The rotor of our stepper motor has eight toothed cores, each 11.5 mm long and built from thin sheets. Please design the sheet; we use 3.52 million a year.

It turns in a stator bore of 50.2 mm with a 0.1 mm air gap, opposite stator teeth 1.25 mm wide. The motor's step calls for 50 teeth. The cores work in pairs with a magnet between them, and the teeth of a pair must stand half a pitch, 3.6°, apart.

All cores are pressed on one shaft, 20.04 mm in diameter. It has a single straight groove, 4 mm wide, with its floor 8.72 mm from the axis. Each core passes on about 1.1 N m.

The sheets of a core must hold together before they reach the shaft. A core has 22 of these sheets and a 23rd, last one that is a part of its own: it is pierced through where the others interlock, so that nothing stands out of the core's end and it parts from the next core in the die. There is no press tool of its own for this part: it has to come out of the disc that the stator's tool leaves from its bore.

One groove has to place two kinds of core, half a pitch apart. The key tab therefore stands a quarter pitch, 1.8°, off the nearest tooth. A core that is turned over has its teeth 3.6° further on, and one sheet does for both.

The sheet is 0.5 mm M400-50A, blanked from the stator's disc in the same progressive die and ground to 50 mm on the shaft. Its 50 teeth are 1.25 mm wide, like the stator's, with round-bottomed gaps 1.9 mm wide and 1.5 mm deep.

The 20 mm bore is a press fit of 0.04 mm on the shaft. The tab is 3.96 mm wide, with 0.04 mm of play in the groove, and clears its floor by 0.18 mm.

Three half-sheared pegs at a radius of 16 mm lock the sheets into a core. Each is 2.02 mm across and is pressed into the next sheet's 2 mm pit.

The model, in CadQuery:

```python
"""Rotor lamination."""

from math import cos, radians, sin
import cadquery as cq

SHEET = 0.5
ROTOR_D = 50
ROTOR_TEETH = 50
ROTOR_PITCH = 360 / ROTOR_TEETH
TOOTH_W = 1.25
ROTOR_GAP_DEPTH = 1.5
LOCK_D, LOCK_H, LOCK_TIGHT = 2, 0.25, 0.02  # interlocks: half-sheared pegs that the die presses into the pits of the next sheet
CORE_BORE = 20
CORE_LOCKS, CORE_LOCK_AT = 3, 16
CORE_KEY_W = 4
CORE_TAB_PLAY = 0.04
CORE_TAB_TIP = 8.9
CORE_TAB_R = 0.3


def turned(x, y, angle):
    """The point x, y turned about the axis."""
    a = radians(angle)
    return x * cos(a) - y * sin(a), x * sin(a) + y * cos(a)


ROTOR_LOCKS = [turned(0, CORE_LOCK_AT, k * 360 / CORE_LOCKS) for k in range(CORE_LOCKS)]
ROTOR_GAP_W = radians(ROTOR_PITCH) * ROTOR_D / 2 - TOOTH_W
ROTOR_GAP_START = 90 - ROTOR_PITCH / 4  # a quarter pitch off the key tab: a core that is turned over stands half a pitch on


def rotor_blank():
    gaps = (
        cq.Workplane("XY")
        .polarArray(ROTOR_D / 2, ROTOR_GAP_START, 360, ROTOR_TEETH)
        .slot2D(2 * ROTOR_GAP_DEPTH, ROTOR_GAP_W)
        .extrude(SHEET)
    )
    # key tab
    tab = (
        cq.Workplane("XY")
        .box(CORE_KEY_W - CORE_TAB_PLAY, 3, SHEET, centered=(True, False, False))
        .edges("|Z")
        .fillet(CORE_TAB_R)
        .translate((0, CORE_TAB_TIP, 0))
    )
    return (
        cq.Workplane("XY")
        .circle(ROTOR_D / 2)
        .circle(CORE_BORE / 2)
        .extrude(SHEET)
        .cut(gaps)
        .union(tab)
    )


locks = ROTOR_LOCKS
last = False  # True gives the pierced sheet that ends a core

pits = cq.Workplane("XY").pushPoints(locks).circle(LOCK_D / 2).extrude(SHEET if last else LOCK_H)
sheet = rotor_blank().cut(pits)
if not last:
    pegs = (
        cq.Workplane("XY", origin=(0, 0, SHEET))
        .pushPoints(locks)
        .circle((LOCK_D + LOCK_TIGHT) / 2)
        .extrude(LOCK_H)
    )
    sheet = sheet.union(pegs)

result = sheet
```
